We need the upper half of a clamp that holds a motor housing on a drone's arm tube.

- Datum: the tube's axis at the motor's centre; X outward, Z up, in mm.
- The tube is 24 across, ends at X 2 and has a 4 mm upright cross hole at X -13.
- The lower half ends at Z 0 and holds the tube from X -38.
- Four M3 × 40 screws at X -22 and -4, Y ±17 run down through both halves. They must enter the motor's tapped base, whose face is at Z -27, by 5 mm.
- An aerial housing begins at X 3. Its two ears, 3 thick, lie on the lower half round the outer screws.
- The clamp must grip although tube and mouldings vary, and resist 1.2 N m from the motor.
- Outdoors; 80,000 a year.

A clamp grips only if its halves do not meet. The underside therefore stops at Z 0.5, and the screws pinch the tube before they can close the gap. A tube 0.1 mm thin and two seats each moulded 0.1 mm too deep take up 0.3 mm: with a gap of 0.2 mm the halves would meet while the tube is still 0.1 mm loose, but 0.5 mm leaves 0.2 mm between them.

The screws set the height of their seats: 40 - 27 - 5 = 8 mm above the axis. Each head sits in a 5.9 mm counterbore on a column 8.4 mm across. Round the outer pair the underside steps up to 3.5 mm and clears the ears.

A peg enters the tube's cross hole from above and keeps the motor from turning on the arm if the grip slackens. The half sleeve reaches back to X -38, as far as the lower half does.

The outside slopes in toward a top at 15.5 mm, so the piece leaves a straight-pull mould. PA6-GF30 keeps its stiffness under the lasting screw load better than an unfilled plastic.

CAD program (CadQuery, mm):

```python
"""Pod cap. It stands clear of the pod, so that the screws pinch the tube."""

from math import radians, tan
import cadquery as cq

UP = (0, 0, 1)
DOWN = (0, 0, -1)
SIDES = (1, -1)
DRAFT = 1
M3_CLEAR = 3.4
TUBE_D = 24
POD_PLAN = [(-29, 16.5), (16, 16.5), (32.5, 7)]
SLEEVE_X = -38
SLEEVE_D = 30
POD_SCREW_XS, POD_SCREW_Y, COLUMN_D, CAP_H, CAP_SEAT, POST_X, EAR_T = (-22, -4), 17, 8.4, 15.5, 8, 3, 3
PINCH, TUBE_PEG_X, TUBE_PEG_D = 0.5, -13, 4  # tube and seats that vary take up 0.3 of the pinch


def lean(height, angle=DRAFT):
    return height * tan(radians(angle))


def outline(x, z, width, length, corner):
    return cq.Sketch().rect(width, length).vertices().fillet(corner).moved(cq.Location((x, 0, z)))


def peg(diameter, height, draft, foot=(0, 0, 0), way=UP):
    return cq.Solid.makeCone(
        diameter / 2, diameter / 2 - lean(height, draft), height, cq.Vector(*foot), cq.Vector(*way)
    )


POD_SCREWS = [(x, side * POD_SCREW_Y) for x in POD_SCREW_XS for side in SIDES]


def tube_peg(way):
    """Enters the tube's cross hole: it sets the motor upright and keeps it on the arm"""
    return peg(TUBE_PEG_D - 0.03, 2.2, 0.5, (TUBE_PEG_X, 0, -way[2] * (TUBE_D / 2 + 0.5)), way)


rear, half = POD_PLAN[0]
end = POST_X
middle = (rear + end) / 2

sleeve = cq.Workplane("YZ", origin=(SLEEVE_X, 0, 0)).circle(SLEEVE_D / 2).extrude(11)
body = (
    cq.Workplane("XY")
    .placeSketch(*[
        outline(middle, z, end - rear - 2 * lean(z), 2 * y, 1.5)
        for z, y in ((0, half), (7, 15.2), (CAP_H, 8))
    ])
    .loft(ruled=True)
)
recess = (
    cq.Workplane("XY")
    .placeSketch(
        outline(middle, CAP_H, 24, 11, 2),
        outline(middle, CAP_H - 1, 24 - 2 * lean(1, 10), 11 - 2 * lean(1, 10), 2 - lean(1, 10)),
    )
    .loft(ruled=True)
)

screws = cq.Workplane("XY").pushPoints(POD_SCREWS)
columns = screws.eachpoint(peg(COLUMN_D, CAP_SEAT + 3.5, 0.6))
head_bores = screws.eachpoint(peg(5.9, CAP_H, -DRAFT, (0, 0, CAP_SEAT)))
screw_bores = screws.eachpoint(peg(M3_CLEAR, CAP_SEAT, -0.5))

tube = cq.Workplane("YZ", origin=(POST_X + 1, 0, 0)).circle(TUBE_D / 2).extrude(-50)
below = cq.Workplane("XY", origin=(0, 0, PINCH - 20)).box(100, 100, 20, centered=(True, True, False))
ears = cq.Workplane("XY", origin=(POD_SCREW_XS[1] + 5, 0, 0)).box(
    20, 50, EAR_T + PINCH, centered=(True, True, False)
)

result = (
    body.union(sleeve)
    .cut(recess)
    .union(columns)
    .cut(head_bores)
    .cut(screw_bores)
    .cut(tube)
    .union(tube_peg(DOWN))
    .cut(below)
    .cut(ears)  # room for the aerial housing's ears
)
```
